Fixed base of an external-rotor fan motor. Heights are from the mounting face; radii are from the shaft's axis.

- Host: four M4 screws on a 58 mm circle, 5 mm reach.
- Bearings: two, 22 × 7 mm, at heights 10–17 and 67–74, bonded in; they are pushed toward each other, the lower with up to 67 N, the upper with 45 N.
- Stator: bore 25.97 H6, from 35 to 65; torque 0.3 N m. Its winding parts stay above 15.6 and outside radius 14.4.
- Rotor skirt: inner radius 42.7 at height 20.5, 42.2 at 27, where it closes inward.
- Cable: 5.7 mm, leaves radially at height 7.9 through a grommet; a screwed cover closes the entry from below.
- Earth terminal: M4, inside.
- Rear bore: needs a removable cap.
- IP44; condensate must escape.
- 50,000 a year.

One die casting in A380 joins base, wall and bearing tube; the fits, mounting face and rim are then turned and the threads tapped.

The tube's seat is 26 mm across and runs from a shoulder at 35 up to 56. Above that it drops to 25.6 mm, so the stator's press fit stays 11 mm away from the front bearing. Bearing seats are 22.02 mm to leave room for the bonding compound. Their shoulders, at 17 and 67, take the inward push. Between them the bore narrows from both ends to 18.6 mm at height 42, which is draft for two core pins.

The outer wall has radius 41.5 and stops at 25.5. It overlaps the skirt by 5 mm with a narrowest gap of 0.8 mm, so no 1 mm wire passes. Mounting bosses stand 13 mm high for 10 mm deep threads. Two 3 mm drains open into grooves in the mounting face. Ribs in the cable entry grip the sheath, and a notch lets a screwdriver reach the cap.

The part in FreeCAD (millimetres):

```python
"""Motor flange."""

import math

import FreeCAD as App
import Part
from FreeCAD import Vector

RING_Z = 27
STACK_Z = 35
STACK = 30
STACK_TOP = STACK_Z + STACK
LEAD_IN = 0.5
BEARING_D = 22
BEARING_W = 7
REAR_BEARING_Z, FRONT_BEARING_Z = 10, STACK_TOP + 2
FLANGE_R = 41.5
FLANGE_WALL = 2
FLOOR_T = 4.8
FLANGE_H = RING_Z - 1.5
TUBE_R, SHOULDER_R, ABUTMENT_R, WAIST_R, WAIST_Z = 13, 14, 10, 9.3, 42
FIT_TOP = STACK_TOP - 9  # the stator's press fit ends well short of the bearing seat
TUBE_H = FRONT_BEARING_Z + BEARING_W
MOUNT_PCD, MOUNT_D, MOUNT_DEPTH, BOSS_D, BOSS_H = 58, 4, 10, 9, 13  # four ISO metric M4
MOUNTS = [(MOUNT_PCD / 2 * math.cos(math.radians(45 + 90 * k)),
           MOUNT_PCD / 2 * math.sin(math.radians(45 + 90 * k))) for k in range(4)]
EARTH_AT = (28, 0)
EARTH_D = 4
EARTH_H = 9.5
EARTH_DEPTH = 7.2  # blind
CAP_R = 11.5
CAP_T = 1.2
CAP_Z = 0.2
CAP_SEAT_R = 14.2
BEAD = 0.35
BEAD_Z = 6
BEAD_W = 2
NOTCH, NOTCH_R, NOTCH_DEPTH = (7, 4.5), 16, 2.8
WEEP_R, WEEP_D, WEEP_DEPTH = 35.5, 3, 1.5  # condensate drains, for a level shaft or the rotor on top
CABLE_D, CABLE_Z, CHANNEL_W, ENTRY_X, ENTRY_W, ENTRY_H, ENTRY_DRAFT = 5.7, 7.9, 9, -27, 25, 15, 3
CLAMP_L, CLAMP_R, CLAMP_RIB_W, PINCH = 8, 3.1, 1.8, 0.4  # facing ribs of flange and cover each sink into the sheath
CLAMP_RIBS = [ENTRY_X - CLAMP_L * k / 4 for k in (1, 3)]
GROMMET_L = 6
GROMMET_RIB = 1
GROMMET_RIB_W = 2
GROMMET_X = ENTRY_X - CLAMP_L - GROMMET_L / 2
LID_SEAT = 3.4
LID_SCREW_D = 3
LID_SCREWS = [(-32.5, y) for y in (-7.5, 7.5)]
SEAT_D = BEARING_D + 0.02  # room for retaining compound


def slope(angle):
    return math.tan(math.radians(angle))


def rounded_wire(x, y, length, width, r, z):
    """A rectangle with rounded corners, centred on x, y."""
    a, b = length / 2 - r, width / 2 - r
    centres = ((a, b), (-a, b), (-a, -b), (a, -b))
    arcs = [Part.makeCircle(r, Vector(x + i, y + j, z), Vector(0, 0, 1), 90 * k, 90 * k + 90)
            for k, (i, j) in enumerate(centres)]
    edges = []
    for arc, following in zip(arcs, arcs[1:] + arcs[:1]):
        edges.append(arc)
        start = arc.valueAt(arc.LastParameter)
        end = following.valueAt(following.FirstParameter)
        if start.distanceToPoint(end) > 1e-6:  # a slot has no straight ends
            edges.append(Part.makeLine(start, end))
    return Part.Wire(edges)


def tapered(outline, z, height, taper):
    """A rounded rectangle extruded from z; a positive taper narrows it on the way."""
    x, y, length, width, r = outline
    grow = -abs(height) * slope(taper)
    return Part.makeLoft([
        rounded_wire(x, y, length, width, r, z),
        rounded_wire(x, y, length + 2 * grow, width + 2 * grow, r + grow, z + height),
    ], True, True)


def arch(r, x0, x1, z):
    """A round-topped opening about the cable's axis from x0 back to x1, drafted down to the lid's seat.

    Its ends have their nominal places at height z.
    """
    x = x1 - 1
    left, right = Vector(x, -r, CABLE_Z), Vector(x, r, CABLE_Z)
    top = Part.Arc(right, Vector(x, 0, CABLE_Z + r), left).toShape()
    sides = Part.makePolygon([left, Vector(x, -r - 0.3, LID_SEAT), Vector(x, r + 0.3, LID_SEAT), right])
    opening = Part.Face(Part.Wire([top] + sides.Edges)).extrude(Vector(x0 - x1 + 2, 0, 0))

    low, high = LID_SEAT - 1, CABLE_Z + r + 1
    out_low, out_high = (z - low) * slope(ENTRY_DRAFT), (z - high) * slope(ENTRY_DRAFT)
    corners = [Vector(x0 + out_low, -10, low), Vector(x0 + out_high, -10, high),
               Vector(x1 - out_high, -10, high), Vector(x1 - out_low, -10, low)]
    ends = Part.Face(Part.makePolygon(corners + corners[:1])).extrude(Vector(0, 20, 0))
    return opening.common(ends)


def grommet_seat(run_out=3):
    """The ribbed arch that the grommet fills, about the cable's axis."""
    body_r = CHANNEL_W / 2
    top = CABLE_Z + body_r + GROMMET_RIB
    return [arch(r, GROMMET_X + length / 2, GROMMET_X - length / 2 - more, top)
            for r, length, more in ((body_r, GROMMET_L, run_out), (body_r + GROMMET_RIB, GROMMET_RIB_W, 0))]


def lid_outline(play):
    return ENTRY_X - play - 10, 0, 20, ENTRY_W - 2 * play, 2


def cable_entry():
    """The flange's recess for the cable cover, the grommet's seat and the clamp's two ribs."""
    mouth = ENTRY_X - (CABLE_Z - LID_SEAT) * slope(ENTRY_DRAFT)  # inner mouth, nominal at the lid's seat
    back = ENTRY_X - CLAMP_L - 1  # runs on into the grommet's seat
    flanks = [mouth, *(x + side * CLAMP_RIB_W / 2 for x in CLAMP_RIBS for side in (1, -1)), back]
    gaps = zip(flanks[::2], flanks[1::2])
    clamp = [arch(r, x0, x1, CABLE_Z)
             for r, x0, x1 in ((CABLE_D / 2 - PINCH, mouth, back), *((CLAMP_R, *gap) for gap in gaps))]
    lid = tapered(lid_outline(0), LID_SEAT, -LID_SEAT - 1, -ENTRY_DRAFT)
    return lid.multiFuse(grommet_seat() + clamp).removeSplitter()


def face_recesses():
    """Room for a screwdriver under the dust cap's rim, and two drains that lead out over the host's plate."""
    recesses = [tapered((NOTCH_R, 0, *NOTCH, 1), NOTCH_DEPTH, -NOTCH_DEPTH - 1, -5)]
    width = WEEP_D + 1
    height = FLOOR_T - WEEP_DEPTH
    for side in (1, -1):
        slot = tapered((0, side * (WEEP_R + 5), width, 10 + width, width / 2), WEEP_DEPTH, -WEEP_DEPTH - 1, -5)
        drain = Part.makeCone(WEEP_D / 2 + height * slope(5), WEEP_D / 2, height,
                              Vector(0, side * WEEP_R, WEEP_DEPTH))
        recesses.append(slot.fuse(drain))
    return recesses


def flange_casting():
    """The flange without its tapped holes."""
    seat, rear, wall = SEAT_D / 2, REAR_BEARING_Z, FLANGE_R - FLANGE_WALL
    # block over the cable entry
    block = tapered(lid_outline(0.5), 0, ENTRY_H, 3)
    block = block.common(Part.makeCylinder(FLANGE_R, 2 * ENTRY_H, Vector(0, 0, -ENTRY_H)))

    groove_r = CAP_R + BEAD + 0.1
    section = [(CAP_R, CAP_Z + CAP_T), (CAP_SEAT_R, CAP_Z + CAP_T), (CAP_SEAT_R, 0),
               (FLANGE_R, 0), (FLANGE_R, FLANGE_H), (wall, FLANGE_H), (wall - 0.7, FLOOR_T),
               (SHOULDER_R + 0.6, FLOOR_T), (SHOULDER_R, STACK_Z), (TUBE_R, STACK_Z), (TUBE_R, FIT_TOP),
               (TUBE_R - 0.2, FIT_TOP + 1), (TUBE_R - 0.2, TUBE_H), (seat + LEAD_IN, TUBE_H), (seat, TUBE_H - LEAD_IN),
               (seat, FRONT_BEARING_Z), (ABUTMENT_R, FRONT_BEARING_Z), (WAIST_R, WAIST_Z), (ABUTMENT_R, rear + BEARING_W),
               (seat, rear + BEARING_W), (seat, rear - LEAD_IN), (CAP_R, rear - 2 * LEAD_IN),
               (CAP_R, BEAD_Z + BEAD_W), (groove_r, BEAD_Z + BEAD_W), (groove_r, BEAD_Z), (CAP_R, BEAD_Z)]
    points = [Vector(x, 0, z) for x, z in section]
    body = Part.Face(Part.makePolygon(points + points[:1])).revolve(Vector(0, 0, 0), Vector(0, 0, 1), 360)
    floor_edges = [e for e in body.Edges
                   if isinstance(e.Curve, Part.Circle) and abs(e.CenterOfMass.z - FLOOR_T) < 0.01]
    body = body.makeFillet(1.5, floor_edges)

    bosses = []
    for places, height in ((MOUNTS, BOSS_H), ([EARTH_AT], EARTH_H)):
        rise = height - FLOOR_T
        for x, y in places:
            bosses.append(Part.makeCone(BOSS_D / 2 + rise * slope(3), BOSS_D / 2, rise, Vector(x, y, FLOOR_T)))
    casting = body.multiFuse([block] + bosses).removeSplitter()
    for recess in face_recesses() + [cable_entry()]:
        casting = casting.cut(recess)
    return casting.removeSplitter()


flange = flange_casting()
holes = [Part.makeCylinder(MOUNT_D / 2, MOUNT_DEPTH, Vector(x, y, 0)) for x, y in MOUNTS]
holes.append(Part.makeCylinder(EARTH_D / 2, EARTH_DEPTH, Vector(*EARTH_AT, EARTH_H - EARTH_DEPTH)))
holes += [Part.makeCylinder(LID_SCREW_D / 2, MOUNT_DEPTH + 1, Vector(x, y, 0)) for x, y in LID_SCREWS]
for hole in holes:
    flange = flange.cut(hole)

result = flange.removeSplitter()
Part.show(result)
```
